- End fitting of a push-pull rod in a robot's leg; it swings on a cross pin.
- Datum: pin centre, x along the rod.
- Pin: 4 mm, in a needle bearing 8 mm outside and 8 mm long that this part holds.
- The pin sits in a slot 8.2 mm wide. The metal beside the slot reaches up to 11.4 mm from the pin's centre, and the rod tilts past it.
- Rod tube: 12 mm outside, 10 mm bore, starting at x = 36, joined for good.
- Load: 370 N along the rod, reversing at lower force.
- Side thrust in the slot should fall on steel.
- 18 a year, for one robot.

Everything near the pin has to live in an 8.2 mm slot, so I turn a 15 mm ball and mill it flat to 7.5 mm. The needle bearing is 8 mm long and stands 0.25 mm proud on each side. Its steel cup rubs on the slot, not the aluminium.

The ball runs into a neck 7.5 mm across, the same as the flats, which continues to x = 13. Only there, past the metal beside the slot, does the part widen to 12 mm to meet the tube flush.

The neck is the thinnest section: 370 N over 44 mm² is about 8 MPa, so 5052-H32 is enough. The bearing's seat is reamed 0.025 mm under size, since no shoulder holds it.

Behind the stop at x = 36 a 9.8 mm spigot, 20 mm long, is glued into the tube. The bond carries about 0.6 MPa.

The model, in CadQuery:

```python
"""Rod eye."""

import math
import cadquery as cq

FIRM = 0.025
GLUE = 0.2
LEAD = 0.4  # lead-in chamfer of bores and shaft ends
NEEDLE_D = 8
NEEDLE_SEAT = NEEDLE_D - FIRM
ROD_D = 12
ROD_BORE = 10
EYE_R, EYE_CONE, EYE_NECK_D, EYE_NECK_X = 7.5, 30, 7.5, 13
EYE_W = EYE_NECK_D  # narrower than the needle bearing, whose steel cup takes the side thrust
EYE_SHOULDER_X, EYE_SPIGOT_L = 36, 20  # bonded into the tube


def polar(r, angle, origin=(0, 0)):
    return origin[0] + r * math.cos(math.radians(angle)), origin[1] + r * math.sin(math.radians(angle))


def seats(body, points, d, low, high):
    """Bores through along z, with a lead-in on both sides."""
    for z, s in ((high, 1), (low, -1)):
        face = cq.Workplane(cq.Plane(origin=(0, 0, z), xDir=(s, 0, 0), normal=(0, 0, s)))
        places = [(s * x, y) for x, y in points]
        body = body.copyWorkplane(face).pushPoints(places).cskHole(d, d + 2 * LEAD, 90, high - low - 2 * LEAD)
    return body


EYE_TANGENT = polar(EYE_R, 90 - EYE_CONE)
EYE_NECK = [(EYE_TANGENT[0] + (EYE_TANGENT[1] - EYE_NECK_D / 2) / math.tan(math.radians(EYE_CONE)), EYE_NECK_D / 2), (EYE_NECK_X, EYE_NECK_D / 2)]


def eye_shank(collar_d, shoulder, d, end):
    r, collar = d / 2, collar_d / 2
    return [(EYE_NECK_X + collar - EYE_NECK_D / 2, collar), (shoulder, collar), (shoulder, r), (end - LEAD, r), (end, r - LEAD), (end, 0)]


ROD_EYE_SHANK = eye_shank(ROD_D, EYE_SHOULDER_X, ROD_BORE - GLUE, EYE_SHOULDER_X + EYE_SPIGOT_L)

part = (
    cq.Workplane("XY")
    .moveTo(-EYE_R, 0)
    .threePointArc((0, EYE_R), EYE_TANGENT)
    .polyline(EYE_NECK + ROD_EYE_SHANK, includeCurrent=True)
    .close()
    .revolve(360, (0, 0, 0), (1, 0, 0))
)
for z in (EYE_W, -EYE_W):
    part = part.cut(cq.Workplane("XY", origin=(0, 0, z)).box(2 * EYE_NECK_X - 2, 3 * EYE_R, EYE_W))

result = seats(part, [(0, 0)], NEEDLE_SEAT, -EYE_W / 2, EYE_W / 2)
```
